This short shaft takes the drive from a tube in a robot's forearm, through a hollow gear, to a bevel wheel. Positions run along the shaft from the wheel's cone apex.

Interfaces:
- bevel wheel, 12 bore, from 18 to 34.5
- two bearings 12 x 28 x 8, at 34.5 and 66.5, the second held at 74.5
- a shaft seal for 16 that turns with the hollow gear, from −41 to −34; the shaft enters it spline first
- hollow gear with a 20 bore round the shaft
- tube socket: involute spline, module 0.5, 22 teeth, tip bore 10.5, from −49 to −84, sliding

Duty: 8 N m at peak, up to 2,700 rpm, oil on the wheel's side, grease in the socket. 450 a year.

The seal needs 16 mm and a hard, smooth track; the wheel and bearings need 12. So I start from 18 mm bar in 16MnCr5, which leaves stock for grinding, and turn both ends smaller. The middle is 16 from −42 to 18, and its end is the shoulder that the wheel rests on.

The wheel is shrunk on, with a 4 mm key as a safeguard. A circlip groove at 74.5 holds the stack of wheel and bearings together.

At the other end is a 12 mm spline, 18 long. The hob runs out into a neck of 9.6, the weakest section: 16 x 8,000 / (π x 9.6³) = 46 MPa in shear, which is low for this steel. Behind the neck the shaft steps up to 14 and then rises to 16 over a 15 degree cone, so the seal's lip slides up without being cut.

After toothing the shaft is case-hardened, and the seal track and bearing journal are ground.

The model, in CadQuery:

```python
"""Bevel stub."""

import math
import cadquery as cq

SPLINE_MODULE = 0.5
SPLINE_PLAY = 0.03
HOB_RUN_OUT = 8
CLIP_GROOVE, CLIP_THICKNESS = 11.5, 1  # DIN 471


def polar(radius, angle):
    return radius * math.cos(math.radians(angle)), radius * math.sin(math.radians(angle))


def flank(module, teeth, backlash, count=5):
    """Points (radius, angle from the tooth's middle) up a 20 degree involute flank."""
    pitch, pressure = module * teeth / 2, math.radians(20)
    base = pitch * math.cos(pressure)
    low = max(base, pitch - 1.25 * module)
    half = (math.pi * module - 2 * backlash) / (4 * pitch) + math.tan(pressure) - pressure
    radii = [low + (pitch + module - low) * (k / (count - 1)) ** 1.5 for k in range(count)]
    return [(r, math.degrees(half - math.tan(math.acos(base / r)) + math.acos(base / r))) for r in radii]


def spur_outline(sketch, module, teeth, backlash):
    """Draws a spur gear's outline, with a tooth on +x."""
    side, root, step = flank(module, teeth, backlash, 3), module * (teeth / 2 - 1.25), 360 / teeth
    low, foot = side[0]
    sketch = sketch.moveTo(*polar(low, -foot))
    for at in (k * step for k in range(teeth)):
        rising, falling = [polar(r, at - a) for r, a in side], [polar(r, at + a) for r, a in reversed(side)]
        sketch = (
            sketch.threePointArc(*rising[1:])
            .lineTo(*falling[0])
            .threePointArc(*falling[1:])
            .lineTo(*polar(root, at + foot))
            .lineTo(*polar(root, at + step - foot))
            .lineTo(*polar(low, at + step - foot))
        )
    return sketch.close()


def spline_teeth(d):
    return round(d / SPLINE_MODULE) - 2


def spline_gaps(d, z0, z1):
    """The gaps between the teeth of the spline on a shaft."""
    ring = cq.Workplane("XY", origin=(0, 0, z0)).circle((d + 1) / 2)
    return spur_outline(ring, SPLINE_MODULE, spline_teeth(d), SPLINE_PLAY).extrude(z1 - z0)


CARTRIDGE_END = 70
STUB_SHIFT = 4.5
KEY_WIDTH, KEY_LENGTH, KEY_SUNK = 4, 14, 2.5  # DIN 6885
BEVEL_DISH = 18
STUB_D, STUB_COLLAR, STUB_SPLINE, STUB_CLIP_Z, WHEEL_KEY_Z = 12, 16, (-72, -54), STUB_SHIFT + CARTRIDGE_END, 26
COLLAR_Z = STUB_SPLINE[1] + HOB_RUN_OUT
STUB_END = STUB_CLIP_Z + 4
LEAD = 0.5
RELIEF_D = STUB_D - 2.4
CLIP_TOP = STUB_CLIP_Z + CLIP_THICKNESS + 0.1

# the turned section (r, z), rising
BEVEL_STUB = [
    (0, STUB_SPLINE[0]),
    (STUB_D / 2 - 1, STUB_SPLINE[0]),
    (STUB_D / 2, STUB_SPLINE[0] + 1),
    (STUB_D / 2, STUB_SPLINE[1]),
    (RELIEF_D / 2, STUB_SPLINE[1]),
    (RELIEF_D / 2, COLLAR_Z),
    (STUB_COLLAR / 2 - 1, COLLAR_Z),
    (STUB_COLLAR / 2, COLLAR_Z + 3.7),
    (STUB_COLLAR / 2, BEVEL_DISH - LEAD),
    (STUB_COLLAR / 2 - LEAD, BEVEL_DISH),
    (STUB_D / 2, BEVEL_DISH),
    (STUB_D / 2, STUB_CLIP_Z),
    (CLIP_GROOVE / 2, STUB_CLIP_Z),
    (CLIP_GROOVE / 2, CLIP_TOP),
    (STUB_D / 2, CLIP_TOP),
    (STUB_D / 2, STUB_END - LEAD),
    (STUB_D / 2 - LEAD, STUB_END),
    (0, STUB_END),
]

key_seat = (
    cq.Workplane(cq.Plane(origin=(STUB_D / 2 - KEY_SUNK, 0, WHEEL_KEY_Z), xDir=(0, 0, 1), normal=(1, 0, 0)))
    .slot2D(KEY_LENGTH, KEY_WIDTH)
    .extrude(KEY_SUNK + 1)
)

result = (
    cq.Workplane("XZ")
    .polyline(BEVEL_STUB)
    .close()
    .revolve(360, (0, 0), (0, 1))
    .cut(spline_gaps(STUB_D, *STUB_SPLINE))
    .cut(key_seat)
)
```
